This piece closes a toy robot's head from behind. 200,000 a year, indoor use, handled roughly; a child may lift the 7.4 N robot by it.

All sizes are from the top of the torso's neck plate, on the centreline, in the plane of the seam.

The face half sets the seam's outline: 45 mm wide, narrowing above 34 mm to 35 mm wide at 39 mm, flat on top at 42 mm. Ears widen it to 56 mm from 11 to 31 mm up. Its tongue stands 0.8 mm past the seam. It has three 5.5 mm bosses for 2.6 by 8 mm screws: two at 14 mm each side, 8 mm up, ending at the seam, and one on the centreline, 37 mm up, ending 1 mm past it.

The neck plate is 1.6 mm thick. Its opening is 20.3 mm wide at the seam and reaches 10.1 mm back, with sides leaning in 3°. Two thin leads pass.

Screws belong on the side nobody looks at, so this half carries the heads. It is an ABS moulding with a 1.4 mm skin and 1.6 mm top and floor, up to 27 mm deep.

Three wells, 5.6 mm wide at the bottom, sink the screw heads. Each has a 1.6 mm floor, which leaves 6.4 mm of an 8 mm screw in the boss. The wells' mouths reach over the bosses by 1 mm, so the halves centre themselves before a screw turns. A rebate 0.9 mm deep takes the tongue and leaves 0.1 mm, so the seam closes on its faces.

At the bottom is half of a hollow T-shaped neck. Its 2 mm flange reaches 2.5 mm past the neck on each side and is trapped when the torso closes. The bore leaves the leads free.

Walls and wells all draw along one pull. I gate it at the neck's flange, which disappears into the torso.

CAD program (CadQuery, mm):

```python
"""Head back. z counts from the floor under the robot: the top of the torso's neck plate lies at z = 270 (NECK_Z). The seam is y = 0, and this half lies toward +y."""

import math
import cadquery as cq

WALL, SKIN_WALL, SKIN_DRAFT, FAR = 1.6, 1.4, 1.5, 70
PLAY = 0.2
LAP_H, LAP_STEP = 0.8, 1.5  # height of the step in the seams, and the pitch of the points that it is drawn through
PIN_DRAFT, SHUT_OFF = 0.55, 3  # lean of pins and ribs, and of the faces where steel shuts on steel
ROOT_R = 0.3
LINE_DEPTH = 0.4  # of the panel lines
BOSS_D, WELL_D, WELL_FLOOR, SPIGOT, SCREW_HOLE = 5.5, 5.6, 1.6, 1, 2.8  # for 2.6 mm tapping screws
NECK_TENON = (10, 10)
NECK_Z = 270
HEAD_FULL = 3  # 2 an ellipse, 6 nearly square
HEAD = [(265, -22, 22, 26, 26), (280, -22.5, 22.5, 29, 27), (296, -22.5, 22.5, 28.5, 27), (304, -22, 22, 26, 25), (309, -17.5, 17.5, 20, 20), (311.5, -10, 10, 12, 12), (313, -3, 3, 4, 4)]
HEAD_TOP, EAR, EAR_DEPTH = 312, (28, 281, 301), 9
CROWN, CROWN_R = [(16.5, 320), (16.5, 306.2), (9.9, 302.9)], 20
HEAD_SCREWS = [(-14, 278, -1), (14, 278, -1), (0, 307, 0)]
BACK = cq.Plane(origin=(0, 0, 0), xDir=(-1, 0, 0), normal=(0, 1, 0))  # the seam, seen from behind


def section(row, past):
    """Half a cross-section. Row: height, two ends across, depth on the minus and the plus side."""
    z, x0, x1 = row[:3]
    high, x, half = row[4] + past, (x0 + x1) / 2, (x1 - x0) / 2
    lean = min(math.tan(math.radians(SKIN_DRAFT)) * high, 0.6 * half)
    turns = [k * math.pi / 400 for k in range(401)]
    rise = [math.sin(t) ** (2 / HEAD_FULL) if 0 < k < 400 else 0 for k, t in enumerate(turns)]
    fine = [
        cq.Vector(x + (half - lean * r) * math.copysign(abs(math.cos(t)) ** (2 / HEAD_FULL), math.cos(t)), high * r - past, z)
        for t, r in zip(turns, rise)
    ]
    run = [0]
    for a, b in zip(fine, fine[1:]):
        run.append(run[-1] + (b - a).Length)
    points, i = [fine[0]], 0
    for k in range(1, 12):
        s = run[-1] * k / 12
        while run[i + 1] <= s:
            i += 1
        points.append(fine[i] + (fine[i + 1] - fine[i]) * ((s - run[i]) / (run[i + 1] - run[i])))
    points.append(fine[-1])
    ways = [cq.Vector(-lean, way * high, 0).normalized() * (run[-1] / 12) for way in (1, -1)]
    curve = cq.Edge.makeSpline(points, tangents=ways, parameters=list(range(13)), scale=False)
    return cq.Wire.assembleEdges([curve, cq.Edge.makeLine(fine[-1], fine[0])])


def even(rows, count):
    """Rows at even steps, on curves that pass through the given ones and never overshoot them."""
    steps = [math.hypot(b[0] - a[0], max(abs(v - u) for u, v in zip(a[1:], b[1:]))) for a, b in zip(rows, rows[1:])]
    rates = [[(v - u) / h for u, v in zip(a, b)] for a, b, h in zip(rows, rows[1:], steps)]
    slopes = [rates[0], *([2 * p * q / (p + q) if p * q > 0 else 0 for p, q in zip(a, b)] for a, b in zip(rates, rates[1:])), rates[-1]]
    out = []
    for i in range(count):
        s, k = i * sum(steps) / (count - 1), 0
        while k < len(steps) - 1 and s > steps[k]:
            s, k = s - steps[k], k + 1
        t, h = s / steps[k], steps[k]
        ends = zip(rows[k], rows[k + 1], slopes[k], slopes[k + 1])
        out.append([(1 + 2 * t) * (1 - t) ** 2 * a + t * (1 - t) ** 2 * h * p + t * t * (3 - 2 * t) * b + t * t * (t - 1) * h * q for a, b, p, q in ends])
    return out


def inset(rows, fine, wall):
    """The rows moved in by wall, square to the surface (out, if it is negative)."""
    out, way, outward = [], math.copysign(1, wall), (-1, 1, 1, 1)
    for k, row in enumerate(rows):
        a, b = rows[max(k - 1, 0)], rows[min(k + 1, len(rows) - 1)]
        grow = sum(s * (v - u) for s, u, v in zip(outward, a[1:], b[1:])) / 4
        x = row[0] + wall * grow / math.hypot(grow, b[0] - a[0])
        near = [(f, math.sqrt(wall**2 - (f[0] - x) ** 2)) for f in fine if abs(f[0] - x) < abs(wall)]
        new = [x, *(s * way * min(way * s * f[i + 1] - d for f, d in near) for i, s in enumerate(outward))]
        if new[2] - new[1] > 1 and min(new[3:]) > 0.5 and (not out or x > out[-1][0] + 0.03):
            out.append(new)
    return out


def body(wall=0.0, past=1.0):
    """Half of the sculpted head, lofted through its rows; it reaches past the seam. With wall: the room inside it."""
    rows = even(HEAD, 18)
    if wall:
        rows = inset(rows, even(HEAD, 900), wall)
    return cq.Workplane(obj=cq.Solid.makeLoft([section(r, past) for r in rows]))


def ears(wall=0.0):
    profile = cq.Sketch().rect(2 * (EAR[0] - wall), EAR[2] - EAR[1] - 2 * wall).vertices().fillet(3.5 - wall)
    return cq.Workplane(BACK).center(0, (EAR[1] + EAR[2]) / 2).placeSketch(profile).extrude(EAR_DEPTH - wall, taper=9)


def height(wall=0.0):
    low, high = NECK_Z + 0.1 + wall, HEAD_TOP - wall
    return cq.Workplane(BACK).center(0, (low + high) / 2).rect(80, high - low).extrude(FAR, taper=0.6)


def below_seam(reach=450, depth=FAR):
    return cq.Workplane("XY").box(2 * reach, depth, 2 * reach).translate((0, -depth / 2, 0))


def setback(depth, angle=SHUT_OFF):
    """How far a face that leans by that angle falls back over that depth."""
    return depth * math.tan(math.radians(angle))


def tee(y, neck, less):
    """The outline of the neck's T at that depth, drawn in by less."""
    gap, r = WALL + PLAY, ROOT_R + less
    top, shoulder, bottom = 4 - less, -gap - less, -gap - 2 + less
    edge = NECK_TENON[0] + 2.5 - less
    return (
        cq.Workplane("XZ", origin=(0, y, NECK_Z + 0.1))
        .moveTo(neck, top)
        .lineTo(neck, shoulder + r)
        .tangentArcPoint((r, -r))
        .lineTo(edge, shoulder)
        .lineTo(edge, bottom)
        .lineTo(-edge, bottom)
        .lineTo(-edge, shoulder)
        .lineTo(-neck - r, shoulder)
        .tangentArcPoint((r, r))
        .lineTo(-neck, top)
        .close()
        .val()
    )


def rod(x, z, start, d):
    """A round pin from start outward, d across at start; it widens by the draft."""
    length = FAR - start
    return cq.Solid.makeCone(d / 2, d / 2 + setback(length, PIN_DRAFT), length, cq.Vector(x, start, z), cq.Vector(0, 1, 0))


def strip(y, run, near, far):
    """The outline of a piece of the seam's rebate at that level."""
    inner, outer = ([((p + out * d).x, (p + out * d).z) for p, out in run] for d in (near, far))
    return cq.Workplane("XZ", origin=(0, y, 0)).spline(inner).lineTo(*outer[-1]).spline(outer[::-1]).close().val()


def rebates(outer, hollow, room, wall=SKIN_WALL):
    """Steps the seam wherever the wall runs unbroken: a tongue on the minus half lies in a rebate of the plus half."""
    up, strips = cq.Vector(0, 1, 0), []
    level = cq.Face.makePlane(900, 900, (0, 0.1, 0), (0, 1, 0))
    inside = max(room.intersect(level).Faces(), key=lambda f: f.Area())

    def in_wall(p, out):
        spots = [p + out * (wall * part) for part in (0.1, 0.85)]
        return all(outer.isInside(s) and not hollow.isInside(s) for s in spots)

    for edge in inside.outerWire().Edges():
        if edge.Length() <= 7 * LAP_STEP:
            continue
        steps = int(edge.Length() / LAP_STEP)
        way = -1 if room.isInside(edge.positionAt(0.5) + edge.tangentAt(0.5).cross(up) * 0.1) else 1
        runs = [[]]
        for k in range(1, steps):
            p, out = edge.positionAt(k / steps), edge.tangentAt(k / steps).cross(up) * way
            if in_wall(p, out):
                runs[-1].append((p, out))
            else:
                runs.append([])
        near, far, top = -0.4, wall / 2 + 0.05, LAP_H + 0.1
        for run in runs:
            run = run[1:-1]
            if len(run) > 3:
                strips.append(cq.Solid.makeLoft([strip(0, run, near, far), strip(top, run, near, far - 0.1)], True))
    return strips


# the outside: head, ears, the raised crown, and the hollow T that the torso's neck plate closes round
half, depth = NECK_TENON
crown_points = [*((-x, z) for x, z in CROWN), *reversed(CROWN)]
crown = cq.Sketch().polygon([*crown_points, crown_points[0]]).vertices("<Y").fillet(CROWN_R)
crown = cq.Workplane(BACK).placeSketch(crown).extrude(40, taper=1)
neck = cq.Solid.makeLoft([tee(0, half, 0), tee(depth, half - setback(depth), setback(depth, 0.6))], True)
outer = (
    body()
    .union(ears())
    .union(body(-LINE_DEPTH, 0.7).intersect(crown))
    .intersect(height())
    .union(neck)
)

# the inside
room = body(SKIN_WALL, 2).union(ears(WALL)).intersect(height(WALL))
low, high = -WALL - PLAY - 2 - 1.2, 4 + 3
bore = (
    cq.Workplane(BACK)
    .center(0, NECK_Z + 0.1 + (low + high) / 2)
    .rect(2 * (half - WALL), high - low)
    .extrude(depth - WALL, taper=SHUT_OFF)
)
hollow = room.union(below_seam()).union(bore)

# a rib ties the upper screw's well to the top
rib_low, grow = HEAD_SCREWS[2][1] + 1.5, setback(30, PIN_DRAFT)
rib = (
    cq.Workplane("XZ", origin=(0, 30, (rib_low + HEAD_TOP) / 2))
    .rect(4.4 + 2 * grow, HEAD_TOP - rib_low + 2 * grow)
    .extrude(30, taper=PIN_DRAFT)
)
hollow = hollow.cut(rib)

# the screws' wells, with their blind holes
for x, z, level in HEAD_SCREWS:
    seat, floor = level + SPIGOT, level + SPIGOT + WELL_FLOOR
    blind = (
        cq.Workplane("XY", origin=(x, 0, z))
        .polyline([
            (0, level - 1),
            (BOSS_D / 2 + 0.5, level - 1),
            (BOSS_D / 2 + 0.1, seat),
            (SCREW_HOLE / 2, seat),
            (SCREW_HOLE / 2, floor),
            (0, floor),
        ])
        .close()
        .revolve(360, (0, 0, 0), (0, 1, 0))
    )
    hollow = hollow.cut(rod(x, z, level, WELL_D + 2.8)).union(blind)

for piece in rebates(outer.val(), hollow.val(), room.val()):
    hollow = hollow.union(piece)

shell = outer.union(below_seam(400, 45)).cut(hollow)
for x, z, level in HEAD_SCREWS:
    shell = shell.cut(rod(x, z, level + SPIGOT + WELL_FLOOR, WELL_D))

result = shell
```
